All of this tester's weight reaches its feet through the floor, which also carries the power electronics; 100 a year. Datum: floor centre, x right, y rear.

Housing: 419 × 355 mm inside, corners R18.5. Rails along front and rear offer M4 threads at x 0 and ±170, y ±166.

Feet: M5, (±171, ±139).

Stepper drivers, 75.5 × 118: M4 at x −125, y 149, 37, 24 and −88.

Supply, 97 × 129: M3 threads at (125, 44) and (125, −34).

Board tray, from below: 160 × 88 clear at (25, −112), M3 threads 174 × 50 apart.

Earth stud: M4, (130, 135).

The machine's limit of 45 kg puts 440 N on four feet, arriving down the front and rear walls. Supply and drivers need air from below, the bench can be wet, and the floor must be earthed.

A flat 2 mm sheet of DC01 steel, laser cut, carries everything without a bend. At 417 × 353 mm it has 1 mm of room all round, so it goes in from below.

The weight comes down the walls 38.5 mm outside the feet. The front pair therefore bends the sheet with 220 × 38.5 = 8,470 N mm. The weakest section crosses the tray opening and the holes beside it, where about 237 mm of steel is left: 8,470/(237 × 2²/6) = 54 MPa. DC01 yields at 140 MPa or more.

Ten slots of 40 × 3 mm let air in. They lie in the free strip between the drivers and the supply, where neither covers them.

Holes for feet, drivers and tray are sized for clinched nuts, which stay in the sheet when those parts come off. I choose zinc plating because it protects against damp and still conducts, so the earth stud makes contact.

CAD program (CadQuery, mm):

```python
"""Floor panel."""

import cadquery as cq

CLEARANCE = {3: 3.4, 4: 4.5, 5: 5.5, 6: 6.6, 8: 9}
CLINCH = {3: (4.2, 6.3, 1.5), 4: (5.4, 7.9, 2), 5: (6.4, 8.7, 2)}  # shank, body, height
SHEET, THICK_SHEET = 1.5, 2
SHEET_EDGE = 0.3  # brushed off the large panels' cut edges where a hand meets them
WIDTH, DEPTH, CORNER_R = 422, 358, 20
INNER_X, INNER_Y = WIDTH / 2 - SHEET, DEPTH / 2 - SHEET
FLOOR_GAP = 1
FLOOR_SCREW_X, FLOOR_SCREW_Y = (-170, 0, 170), 166
FOOT_INSET = 40
FEET = [(i * (WIDTH / 2 - FOOT_INSET), j * (DEPTH / 2 - FOOT_INSET)) for j in (-1, 1) for i in (-1, 1)]
VENT_L, VENT_W, VENT_PITCH, VENT_COUNT = 40, 3, 10, 10
FLOOR_VENTS = (10, 10)
HATCH_R = 6
SUPPLY_AT = (125, 5)
SUPPLY_SCREW_SPAN = 78
DRIVERS_AT = [(-125, 93), (-125, -32)]
DRIVER_SCREW_SPAN = 112
BOARD_AT = (25, -112)
TRAY_OPENING = (160, 88)
TRAY_HOLES = (174, 50)
FLOOR_STUD_AT = (130, 135)


def corners_of(x_span, y_span, centre=(0, 0)):
    return [(centre[0] + i * x_span / 2, centre[1] + j * y_span / 2) for i in (-1, 1) for j in (-1, 1)]


def pair_of(x_span, y_span, centre=(0, 0)):
    return [(centre[0] + i * x_span / 2, centre[1] + i * y_span / 2) for i in (-1, 1)]


FLOOR_SCREWS = [(x, j * FLOOR_SCREW_Y) for j in (-1, 1) for x in FLOOR_SCREW_X]
DRIVER_SCREWS = [point for centre in DRIVERS_AT for point in pair_of(0, DRIVER_SCREW_SPAN, centre)]
SUPPLY_SCREWS = pair_of(0, SUPPLY_SCREW_SPAN, SUPPLY_AT)
TRAY_SCREWS = corners_of(*TRAY_HOLES, BOARD_AT)

hatch = (
    cq.Workplane("XY", origin=(*BOARD_AT, 0))
    .rect(*TRAY_OPENING)
    .extrude(THICK_SHEET)
    .edges("|Z")
    .fillet(HATCH_R)
)
vents = (
    cq.Workplane("XY", origin=(*FLOOR_VENTS, 0))
    .rarray(VENT_PITCH, 1, VENT_COUNT, 1)
    .slot2D(VENT_L, VENT_W, 90)
    .extrude(THICK_SHEET)
)

floor = (
    cq.Workplane("XY")
    .rect(2 * (INNER_X - FLOOR_GAP), 2 * (INNER_Y - FLOOR_GAP))
    .extrude(THICK_SHEET)
    .edges("|Z")
    .fillet(CORNER_R - SHEET - FLOOR_GAP)
    .cut(hatch)
    .cut(vents)
    .faces("<Z")
    .edges()
    .chamfer(SHEET_EDGE)
)
for points, diameter in ((FLOOR_SCREWS, CLEARANCE[4]), (FEET, CLINCH[5][0]), (DRIVER_SCREWS, CLINCH[4][0]),
                         (SUPPLY_SCREWS, CLEARANCE[3]), (TRAY_SCREWS, CLINCH[3][0]), ([FLOOR_STUD_AT], 4)):
    floor = floor.faces(">Z").workplane(origin=(0, 0, 0)).pushPoints(points).hole(diameter)

result = floor
```
